Needed: 4,000 a year, two per gripper, the second turned half round. Each jaw slides ±3 mm in a housing 40 mm long and carries one finger. Datum: gripper centre at mid-stroke, Z 0 at the housing's underside, the jaw's bar on the −Y side.

- Channel floor at Z 7, wall at Y −9. Crossed rollers of 2 mm run at Y −8.6, Z 9.7 and 15.5.
- Four 4 mm needles on Y 0, up to Z 19.0, bear on the jaw at Y −1.995.
- A lug 3.22 mm across its flats reaches Y −5.2 at X 0, Z 12.6. As it rises 3 mm, the jaw must move 3 mm towards −X.
- The finger sits centred on Y 0 at the +X end, on one M4 screw along X. It loads the jaw with 70 N at Z 60.
- The other jaw's bar tops out at Z 20.1.
- A 1 mm plate on an M2.5 screw at Y −4.4, Z 12.6 closes each end.
- The jaw may not pass the housing's ends.

Rollers, needles and the lug all run on this part, so it is 16MnCr5, milled, case-hardened and ground.

With 3 mm of travel either way in a 40 mm housing, the bar can be 34 mm long and still end flush. That gives the longest guide for the finger's moment. The lug's motion calls for a 45° slot. At 3.25 mm wide it leaves 0.03 mm of play, and it is open at the bottom so that the jaw can be hung on the lug.

The tab is 6 × 16 × 12 mm. It reaches across the centre line, 0.5 mm above the other bar. It joins its own bar over only 7.85 × 6 mm, where the finger's load gives 70 × 39.9 / 47 = 59 MPa.

A 0.9 mm lip roofs the needles with 0.2 mm to spare. The end plates sit in 1 mm recesses beneath the lip, which keeps them from turning. Small flares at the groove ends help the rollers in.

CAD program (build123d, mm):

```python
"""Jaw. The bar lies on the -y side, and its tab at the +x end reaches over the other jaw's bar."""

import math
from build123d import *

WIDTH, DEPTH = 40, 26
EDGE = 0.2  # broken edges
MOUTH = 0.3  # chamfer at the mouth of a hole
STROKE = 6  # of the piston and of each jaw; all stands at mid-stroke
SLOT_ANGLE = 45
DRILL_POINT = 118
CORE = {2.5: 2.05, 3: 2.5, 4: 3.3, 5: 4.2}  # tap drills
BODY_H = 19
BORE_FLOOR = 4
CHANNEL_W, FLOOR = 18, 7
ROOT_R = 0.5  # inside corners of the channel and of the jaw's slot, against quench cracks
ROW_MID, ROW_PITCH = 12.6, 5.8  # the two raceways in each wall
SPIGOT_H = 3
STOP_H = 0.5
ROLLER_D = 2
CAGE_GAP = 0.8  # between wall and jaw
JAW_FLARE, JAW_FLARE_L = 0.2, 1  # lead-in at both ends of the jaw's raceways
UPRIGHT_D = 4
MATCH = 0.01
JAW_L = WIDTH - STROKE  # flush with the housing at both ends of the stroke
JAW_LIFT = 0.3  # above the channel's floor
JAW_TOP, LIP_T = 20.1, 0.9
LIP_IN, LIP_OUT = 0.15, 8.75  # the lips roof the rollers
TAB_T, TAB_W, TAB_H = 6, 16, 12
TAB_LIFT, TAB_CHAMFER, TAB_FILLET = 0.5, 0.4, 0.5
TAB_HOLE = 4.1  # for the finger's M4 screw
SLOT_W, SLOT_DEPTH, SLOT_RISE = 3.25, 3.4, 4  # rise: from the lug at mid-stroke to the centre of the slot's end
END_M, END_Y, END_THREAD, END_DRILL = 2.5, 4.4, 5.8, 6.8  # holder screws
HOLDER_T = 1
PISTON_H = BODY_H - SPIGOT_H - STOP_H - BORE_FLOOR - STROKE
SOCKET_DEPTH = 1.2  # pilots the rod
ROD_L = 23.6
EYE_DOWN = 3.3
ROWS = (ROW_MID - ROW_PITCH / 2, ROW_MID + ROW_PITCH / 2)
ROW_Y = (CHANNEL_W - CAGE_GAP) / 2
JAW_IN, JAW_OUT, JAW_LOW = (UPRIGHT_D - MATCH) / 2, CHANNEL_W / 2 - CAGE_GAP, FLOOR + JAW_LIFT
BAR_END, LIP_Z, OVERHANG_Z = JAW_L / 2 - HOLDER_T, JAW_TOP - LIP_T, JAW_TOP + TAB_LIFT
TAB_X, TAB_TOP = (JAW_L - TAB_T) / 2, JAW_TOP + TAB_H
TAB_HOLE_Z = JAW_TOP + TAB_H / 2
PISTON_Z = BORE_FLOOR + STROKE / 2
ROD_Z = PISTON_Z + PISTON_H - SOCKET_DEPTH
EYE_Z = ROD_L - EYE_DOWN
HOOK_Z = ROD_Z + EYE_Z - BODY_H
SLOT_RUN = 1 / math.tan(math.radians(SLOT_ANGLE))
SLOT_END = (SLOT_RISE * SLOT_RUN, HOOK_Z + SLOT_RISE)
SLOT_START = ((JAW_LOW - SLOT_W - HOOK_Z) * SLOT_RUN, JAW_LOW - SLOT_W)
ON_BASE = (Align.CENTER, Align.CENTER, Align.MIN)
UNDER = (Align.CENTER, Align.CENTER, Align.MAX)


def point_length(d):
    return d / 2 / math.tan(math.radians(DRILL_POINT / 2))


def turned(profile):
    """A solid of revolution about Z, from (radius, height) corners."""
    with BuildPart() as part:
        with BuildSketch(Plane.XZ) as section:
            Polygon(*profile, align=None)
        revolve(section.sketch, Axis.Z)
    return part.part


def tapped(m, thread, drill, flat=False):
    """A blind thread with its core hole and chamfered mouth, going down from z = 0."""
    r, core = m / 2, CORE[m] / 2
    tip = drill + (0 if flat else point_length(CORE[m]))
    return turned([(0, 0), (r + MOUTH, 0), (r, -MOUTH), (r, -thread), (core, -thread), (core, -drill), (0, -tip)])


def through(d, length, mouth=EDGE):
    """A through hole with both mouths chamfered, going down from z = 0."""
    r = d / 2
    return turned([(0, 0), (r + mouth, 0), (r, -mouth), (r, mouth - length), (r + mouth, -length), (0, -length)])


def sink(hole, places, normal):
    """Cuts a hole at each place of a face that looks along normal."""
    with Locations(*[Plane(place, z_dir=normal) for place in places]):
        add(hole, mode=Mode.SUBTRACT)


def raceways(sides):
    """The square that a row of crossed rollers runs in, for each row on these sides."""
    with Locations(*[(side * ROW_Y, z) for side in sides for z in ROWS]):
        Rectangle(ROLLER_D, ROLLER_D, rotation=45, mode=Mode.SUBTRACT)


def flare(wider, length):
    """The lead-in of a raceway, going down from z = 0."""
    with BuildPart() as mouth:
        for side, z in ((ROLLER_D + 2 * wider, 0), (ROLLER_D, -length)):
            with BuildSketch(Plane.XY.offset(z)):
                Rectangle(side, side, rotation=45)
        loft()
    return mouth.part


def hook_slot():
    """The slanted slot, open below so that the jaw hangs on its lug."""
    with BuildPart() as slot:
        with BuildSketch(Plane.XZ.offset(JAW_IN)):
            SlotCenterPoint((Vector(SLOT_START) + Vector(SLOT_END)) / 2, SLOT_END, SLOT_W)
        extrude(amount=SLOT_DEPTH)
        fillet(slot.edges().group_by(Axis.Y)[0], ROOT_R)
    return slot.part


slot, mouth = hook_slot(), flare(JAW_FLARE, JAW_FLARE_L)
finger_hole = through(TAB_HOLE, TAB_T, EDGE / 2)
end_thread = tapped(END_M, END_THREAD, END_DRILL)
with BuildPart() as jaw:
    Box(WIDTH, DEPTH, JAW_TOP, align=ON_BASE)
    with BuildSketch(Plane.XY.offset(JAW_TOP)) as tab:
        with Locations((TAB_X, 0)):
            Rectangle(TAB_T, TAB_W)
        chamfer(tab.vertices(), TAB_CHAMFER)
    extrude(amount=TAB_H)
    chamfer(jaw.edges().group_by(Axis.Z)[-1], TAB_CHAMFER)
    shoulder = jaw.faces().filter_by(Plane.XY).sort_by(Axis.Z)[1]
    fillet(shoulder.inner_wires()[0].edges(), TAB_FILLET)
    # The section: bar with its lead-in for the needles, lips, overhang and the two raceways
    with BuildSketch(Plane.YZ):
        Polygon((-JAW_OUT, JAW_LOW), (-JAW_IN - MOUTH, JAW_LOW), (-JAW_IN, JAW_LOW + MOUTH), (-JAW_IN, LIP_Z), (-LIP_IN, LIP_Z),
                (-LIP_IN, OVERHANG_Z), (TAB_W / 2, OVERHANG_Z), (TAB_W / 2, TAB_TOP), (-LIP_OUT, TAB_TOP), (-LIP_OUT, LIP_Z),
                (-JAW_OUT, LIP_Z), align=None)
        raceways((-1,))
    extrude(amount=JAW_L / 2, both=True, mode=Mode.INTERSECT)
    # The holders lie flush under the lip, which clocks them
    with Locations(*[(end * (BAR_END + HOLDER_T / 2), 0, LIP_Z) for end in (-1, 1)]):
        Box(HOLDER_T, DEPTH, LIP_Z, align=UNDER, mode=Mode.SUBTRACT)
    add(slot, mode=Mode.SUBTRACT)
    sink(finger_hole, [(JAW_L / 2, 0, TAB_HOLE_Z)], (1, 0, 0))
    for end in (-1, 1):
        sink(end_thread, [(end * BAR_END, -END_Y, ROW_MID)], (end, 0, 0))
        sink(mouth, [(end * BAR_END, -ROW_Y, z) for z in ROWS], (end, 0, 0))

result = jaw.part
```
